The middle of a drone's battery box faces forward and takes the first knock from brush or a careless hand. Put a light shield in front of it.

Two upright brackets, each 8 mm thick, stand with their centres 80 mm apart. Heights count from the rod they sit on. Their flat front faces have M3 threads at 72 and 112 mm and end at 125 mm. Below 58.5 mm the brackets step forward. The box behind reaches from 45.5 to 288.5 mm.

The shield carries nothing but itself, at up to 3 g. It sees rain and dust. 60 a year.

With no load but its own 32 g, this is a flat plate of 1 mm 7075 sheet, cut and anodised.

It is 88 mm wide, so its edges end flush with the brackets' outer faces and leave no lip to catch up to 125 mm, where the brackets end. Above that the edges stand free, and brush can hook behind them. The lower edge is at 60 mm, just above the step in the brackets, and the plate lies flat on their faces. It is 130 mm high and so covers the box's middle up to 190 mm, 78 mm past the top screws. That free end can bend under a hard knock; the plate is cheap to replace, with four M3 screws. The corners have a 2 mm radius.

The part in CadQuery (millimetres):

```python
"""Front guard, lying flat: y runs up from its lower edge, which sits 60 mm above the rod's axis, and z runs forward from the brackets' faces."""

import cadquery as cq

CLEAR = {3: 3.4, 4: 4.5, 5: 5.5, 6: 6.6}
HANGER_X = 40
GUARD_SIZE = (88, 130)
GUARD_Z = 60
GUARD_SCREW_ZS = (72, 112)
BOX_T = 1

holes = (
    cq.Workplane("XY")
    .pushPoints([(s * HANGER_X, z - GUARD_Z) for s in (-1, 1) for z in GUARD_SCREW_ZS])
    .circle(CLEAR[3] / 2)
    .extrude(BOX_T)
)

result = (
    cq.Workplane("XY")
    .box(*GUARD_SIZE, BOX_T, centered=(True, False, False))
    .edges("|Z")
    .fillet(2)
    .cut(holes)
)
```
